- Holds a survey satellite antenna above the roof of a field robot.
- Above: the antenna weighs 0.4 kg, with its centre 30 mm over its seat. Its socket is 5/8-11 UNC, 16 mm deep. An angled plug and a hanging dust cap reach 38 mm below the seat and must hang free.
- Below: a steel box section 25 mm high with 2 mm walls, welded to the frame. A 12.2 mm hole runs straight down through both walls.
- Load: shocks of 5 g on rough ground. The antenna must not lean or work loose.
- Outdoors all season.
- Quantity: 20 a year.

The dust cap sets the height. It hangs 38 mm below the antenna's seat, so an 80 mm body leaves 42 mm beneath it. The body is 20 mm bright bar in S235, which welds readily and needs turning only at its ends.

The lower end is a 12 mm spigot, 24.5 mm long. It stands in both walls of the box section, so the walls hold the mast upright before welding, and it stops 0.5 mm short of the far face. A shock gives 0.4 × 9.81 × 5 = 20 N at 110 mm, or 2.2 N·m. The mast's own 0.22 kg adds 11 N at 44 mm, or 0.5 N·m. In the 12 mm spigot that is about 16 MPa together.

The upper end carries the 5/8-11 thread on a 14 mm stud, 2 mm shorter than the socket, so the antenna seats on the shoulder and not on the stud's tip. A 12.5 mm relief below the thread lets the tool run out. The mast is painted after welding, with the stud masked, since paint would jam its thread.

A single central thread holds the antenna, and with nothing to lock it the shocks could work it loose. After painting, the clean stud is therefore coated with a removable threadlocker of the kind that dries to a film, and the antenna is then screwed down firmly on the shoulder. The film grips by friction, in a metal socket or a plastic one; an anaerobic threadlocker can crack some plastics.

The model, in build123d:

```python
"""Mast."""

from collections import namedtuple
from functools import cache
from build123d import *

Tube = namedtuple("Tube", "w h wall")
PAD = Tube(30, 25, 2)
MAST_D, MAST_L, MAST_SPIGOT = 20, 80, (12, PAD.h - 0.5)  # the spigot stands in both walls of the pad
MAST_STUD = (15.875, 14, 2.309)  # 5/8-11 UNC, the survey antenna's thread; it is coated with a dry-film threadlocker
STUD_D, STUD_L, STUD_PITCH = MAST_STUD
MAST_OUTLINE = [(MAST_SPIGOT[0] - 1, -MAST_SPIGOT[1]), (MAST_SPIGOT[0], 0.5 - MAST_SPIGOT[1]), (MAST_SPIGOT[0], 0), (MAST_D, 0), (MAST_D, MAST_L), (12.5, MAST_L), (12.5, MAST_L + 4), (STUD_D, MAST_L + 4), (STUD_D, MAST_L + STUD_L - 1.5), (STUD_D - 3, MAST_L + STUD_L)]


def lathe(outline, inside=()):
    """Revolves an outline of (diameter, z) about z, in the part that is being built."""
    inside = inside or [(0, outline[0][1]), (0, outline[-1][1])]
    with BuildSketch(Plane.XZ) as section:
        Polygon(*[(d / 2, z) for d, z in (*outline, *reversed(inside))], align=None)
    revolve(section.sketch, Axis.Z)


@cache
def make_mast():
    with BuildPart() as part:
        lathe(MAST_OUTLINE)
    return part.part


result = make_mast()
```
